Four rigid foam floats lift the upper corners of a small underwater vehicle. This part is the float's outer skin; the foam core is made to fit it and is bonded in.
- The float stands on a flat deck and encloses at least 0.8 litre.
- Across, it has 86.5 mm between a clamp's ear and the side plate.
- Lengthwise, measured from the axis of a vertical thruster duct of 43 mm radius on the float's centre line, it ends before 230 mm. The water round the duct needs at least 10 mm of room on that line.
- The core, not the skin, has to bear on the deck.
- The foam takes the pressure of the depth; the skin takes knocks, sun and sea water, and should be easy to see.
- 800 a year.

Eight hundred thin shells a year suit vacuum forming, whose tool is cheap. ASA stands sunlight and can be had in yellow.

The shell is 85 mm wide at its foot, 167 long and 72 high. Less draft, roundings and wall it encloses about 0.85 litre. All walls lean 3° so that it leaves its tool. The end toward the duct is hollowed by 10 mm: it starts 49 mm from the duct's axis at its rounded corners and 56 on the centre line, which leaves 13 mm to the duct.

The long top edges have a 14 mm radius, the ends 5 and 9 mm. The wall is a nominal 1.5 mm, enough for a skin that is bonded to foam all over. The foot is trimmed 0.5 mm above the deck, so the core carries the clamping.

CAD program (FreeCAD, mm):

```python
"""Float cover."""

import math

import FreeCAD as App
import Part
from FreeCAD import Vector

FLOAT_W = 85
FLOAT_H = 72
FLOAT_Y = (46, 216)
FLOAT_HOLLOW = 10
FLOAT_R, FLOAT_END_R, FLOAT_DRAFT, COVER_T, COVER_TRIM = 14, (5, 9), 3, 1.5, 0.5


def float_body(inset):
    """The float's outside, less a wall; the end toward the vertical thruster is hollow."""
    half, far, height = FLOAT_W / 2 - inset, FLOAT_Y[1] - inset, FLOAT_H - inset
    r = (FLOAT_W**2 / 4 + FLOAT_HOLLOW**2) / (2 * FLOAT_HOLLOW)
    lean = height * math.tan(math.radians(FLOAT_DRAFT))

    # drafted sides, then the drafted far end
    front = Part.Face(Part.makePolygon([
        Vector(-half, 0, 0),
        Vector(half, 0, 0),
        Vector(half - lean, 0, height),
        Vector(-half + lean, 0, height),
        Vector(-half, 0, 0),
    ]))
    side = Part.Face(Part.makePolygon([
        Vector(-FLOAT_W, 0, 0),
        Vector(-FLOAT_W, far, 0),
        Vector(-FLOAT_W, far - lean, height),
        Vector(-FLOAT_W, 0, height),
        Vector(-FLOAT_W, 0, 0),
    ]))
    block = front.extrude(Vector(0, far, 0)).common(side.extrude(Vector(2 * FLOAT_W, 0, 0)))

    # the hollow end widens upward with the draft
    hollow = Part.makeCone(r + inset, r + inset + lean, height, Vector(0, FLOAT_Y[0] + FLOAT_HOLLOW - r, 0))
    block = block.cut(hollow)

    top = [e for e in block.Edges if e.CenterOfMass.z > height - 0.01 and e.Length > FLOAT_W * 1.5]
    block = block.makeFillet(FLOAT_R - inset, top)
    for y, radius in zip(FLOAT_Y, FLOAT_END_R):
        end = [e for e in block.Edges if abs(e.CenterOfMass.y - y) < 2 * FLOAT_HOLLOW and e.CenterOfMass.z > 1]
        block = block.makeFillet(radius - inset, end)
    return block


cover = float_body(0).cut(float_body(COVER_T))
trim = Part.makeBox(2 * FLOAT_W, 2 * FLOAT_Y[1], COVER_TRIM + 1, Vector(-FLOAT_W, -FLOAT_Y[0], -1))
cover = cover.cut(trim)

result = cover
Part.show(result)
```
